Behind the front of a laboratory instrument sit a display, a knob, two lamps and a key, and this printed piece labels them and hides the housing round them. The housing's flat is 100 mm wide and reaches 29 mm below and 31 mm above the datum at its middle. From there, in mm across and up, the display (50.4 × 19) is at (-14.5, 9), the knob's 7 mm bush at (31, 6), the 3 mm lamps at (-41, -13) and (-31, -13), and the key's 5.4 mm pin at (-14, -13). The pin stands 0.3 mm above the surface that the piece is glued to, the lamps 0.16 mm, and a clear 0.2 mm PET film is then glued over everything but the bush; 2,000 a year are needed, and the panel is wiped with ethanol.

What settles the thickness is the key: its pin must end level with the top of this sheet, so that the clear film lies flat and rests on the pin. The sheet is therefore 0.3 mm PET, which ethanol does not attack. It is printed and die-cut.

At 97 × 56 mm with 2 mm corners it leaves a narrow border of housing on the flat. The display gets a window of 51.2 × 19.8 mm, 0.4 mm clear all round. The bush has a 7.6 mm hole, the key 12 mm and each lamp 4 mm, so small errors in gluing do not pinch the key or cover a lamp.

The key's hole is much wider than its pin, so that the film can give: a tactile switch moves about 0.25 mm, and to dip that far the film, held at the rim of a 6 mm hole, needs some 28 N spread over the hole, as it must stretch as well as bend, and a fingertip wider than the hole must press harder still. Over the 12 mm hole a fingertip on the middle 8 mm dips the film as far with about 4 N, besides the switch's own 2 N or so. The film's designer is asked to keep a 12 mm circle over that hole free of glue, and to print it underneath in the sheet's colour, or the housing round the pin shows through it. The model below does not include the film.

The narrowest strip, between the outer lamp and the sheet's edge, is 5.5 mm wide. That is enough to cut cleanly and to handle without tearing.

The model, in build123d:

```python
"""Head overlay."""

from math import acos, radians, sin, tan
from build123d import *

OVERLAY_T = 0.3
BUSH_HOLE = 7.6
KEY_HOLE = 12  # wide, so that the film over it dips under a fingertip
HEAD_PANEL = dict(y=93, overlay=(97, 56), board=(92, 54), digits=4, display=(-14.5, 9), knob=(31, 6),
                  lamps=[(-41, -13), (-31, -13)], key=[(-14, -13)], plugs=dict(supply=(-26, -22), motor=(-4, -22), usb=(20, -22)),
                  screws=[(x, y) for x in (-39.5, 39.5) for y in (-22.5, 23)])
DIGIT_W = 12.6
DISPLAY_H = 19
FACING = Rot(90, 0, 0)
CUT = Mode.SUBTRACT


def spans(points):
    """A profile as lines (a, b) and arcs (a, middle, b), with its corners rounded."""
    out, last = [], None
    for k, p in enumerate(points):
        here = Vector(*p[:2])
        if len(p) == 3:
            a, b = ((Vector(*points[i % len(points)][:2]) - here).normalized() for i in (k - 1, k + 1))
            half = acos(a.dot(b)) / 2
            start, end = here + a * (p[2] / tan(half)), here + b * (p[2] / tan(half))
            out += [(last, start)] * (last is not None) + [(start, here + (a + b).normalized() * (p[2] / sin(half) - p[2]), end)]
            last = end
        else:
            out += [(last, Vector(*p[2:]), here) if len(p) == 4 else (last, here)] * (last is not None)
            last = here
    return [s for s in out if (s[0] - s[-1]).length > 1e-6]


def outline(points):
    runs = spans(points)
    runs += [(runs[-1][-1], runs[0][0])] * ((runs[-1][-1] - runs[0][0]).length > 1e-6)
    face = Face(Wire([Edge.make_line(*s) if len(s) == 2 else Edge.make_three_point_arc(*s) for s in runs]))
    return face if face.normal_at().Z > 0 else -face


def box(w, h, r=0, x=0, y=0):
    return [(x + i * w / 2, y + j * h / 2, *[r] * (r > 0)) for i, j in ((1, -1), (1, 1), (-1, 1), (-1, -1))]


def filled(profile):
    """A profile closed along the axis."""
    return [(0, profile[0][1])] * (profile[0][0] > 0) + profile + [(0, profile[-1][1])] * (profile[-1][0] > 0)


def turn(profile, mode=Mode.ADD, at=Location()):
    """Revolves a closed profile about z."""
    return add(at * Solid.revolve(FACING * outline(profile), 360, Axis.Z), mode=mode)


def pad(points, z0, z1, draft=0, mode=Mode.ADD, at=Location()):
    """Extrudes an outline from z0 to z1; it narrows on its way by the draft."""
    face = Pos(0, 0, z0) * outline(points)
    solid = Solid.extrude_taper(face if z1 > z0 else -face, (0, 0, z1 - z0), draft) if draft else Solid.extrude(face, (0, 0, z1 - z0))
    return add(at * solid, mode=mode)


def rounds(places, d, z0, z1, draft=0, mode=Mode.ADD, at=Location()):
    """Bosses or holes from z0 to z1, d across at z0."""
    with Locations(*[at * Pos(*p) for p in places]):
        turn(filled([(d / 2, z0), (d / 2 - abs(z1 - z0) * tan(radians(draft)), z1)]), mode)


def window(panel):
    return panel["digits"] * DIGIT_W + 0.8, DISPLAY_H + 0.8


def panel_rounds(panel):
    return [(places, d) for places, d in (([panel["knob"]], BUSH_HOLE), (panel["lamps"], 4), (panel["key"], KEY_HOLE)) if places]


def panel_holes(panel, at, lean=0):
    """The openings for display, knob, lamps and key, in the face z = 0; in a leaning wall they run level, and are wider for it."""
    extra, level = 3.4 * tan(radians(lean)), Pos(0, 0, -1.5) * Rot(lean, 0, 0)
    pad(box(window(panel)[0], window(panel)[1] + extra, 0.5), 6, -6, mode=CUT, at=at * Pos(*panel["display"]) * level)
    for places, d in panel_rounds(panel) + [(panel["screws"], 3.2)] * bool(lean):
        for place in places:
            rounds([(0, 0)], d + extra, 4, -4, mode=CUT, at=at * Pos(*place) * level)


panel = HEAD_PANEL

with BuildPart() as sheet:
    pad(box(*panel["overlay"], 2), 0, OVERLAY_T)
    panel_holes(panel, Pos(0, 0, OVERLAY_T))

result = sheet.part
```
